Where the front and back ABS shells of a robot's torso meet, a screw sits right on the seam, and something must tie the back shell to it so that a pupil cannot pull the shell off rearward. Put the datum on the screw's axis at the shells' inner face, with x to the rear and z outward. The back shell starts at x = 1.5, and its inner face falls away to z = -0.6 at x = 14 and -1.7 at x = 22. The front shell's own tie fills z = 0 to -2.5 as far as x = 9. A metal post 12 mm across ends at z = -5, and the screw's shoulder is 8 mm in diameter. Each robot has four such places, so 240 a year.

ABS cements well to an ABS shell, and at 240 small pieces a year printing needs no tool.

The lug has a foot and an eye. The foot's outer face follows the shell's fall of 0.6 and 1.7 mm, so the cement line stays thin over 12.5 x 18 = 225 mm². It runs from x = 9.5, half a millimetre clear of the front tie, to x = 22.

The eye is 2.5 mm thick and lies between z = -2.5 and -5. It fills exactly the layer left between the front tie and the post. It reaches 9 mm past the screw's axis, and its tip is bevelled underneath so that it rides onto the post as the shell slides in.

An 8.5 mm hole clears the 8 mm shoulder and leaves 4.75 mm of material on each side.

CAD program (FreeCAD, mm):

```python
"""Rear flank lug."""

import FreeCAD as App
import Part
from FreeCAD import Vector

COVER_HOLE = 8.5
LUG_T, LUG_WIDE, LUG_LONG = 2.5, 18, 22  # lugs inside the head and torso shells, whose eyes the seam's screws pass through
LUG_FALL = {"flank": (0.6, 1.7), "dome": (1.25, 3.1)}  # how far the shell falls away over the middle and the end of a lug's foot
PAD = 12
form = "flank"
front = False

eye, (middle, end) = LUG_WIDE / 2, LUG_FALL[form]
foot = [(PAD / 2 - 0.5 * front, 0), ((PAD / 2 + LUG_LONG) / 2, -middle), (LUG_LONG, -end)]
if front:
    outline = [foot[2], (LUG_LONG, -end - LUG_T), (eye + 0.5, -LUG_T), (-eye, -LUG_T), (-eye, -0.8), (-PAD / 2, 0), foot[0]]
else:
    outline = [foot[2], (LUG_LONG, -2 * LUG_T), (-PAD / 2, -2 * LUG_T), (-eye, 0.8 - 2 * LUG_T), (-eye, 0), foot[0]]

arc = Part.Arc(*[Vector(x, -eye, z) for x, z in foot]).toShape()
polyline = Part.makePolygon([Vector(x, -eye, z) for x, z in outline])
lug = Part.Face(Part.Wire([arc] + polyline.Edges)).extrude(Vector(0, 2 * eye, 0))
if not front:
    lug = lug.cut(Part.makeBox(LUG_WIDE + 1, 2 * LUG_WIDE, 2 * LUG_T, Vector(-(LUG_WIDE + 1) / 2, -LUG_WIDE, -LUG_T)))
lug = lug.cut(Part.makeCylinder(COVER_HOLE / 2, 2 * LUG_LONG, Vector(0, 0, -LUG_LONG)))

result = lug
Part.show(result)
```
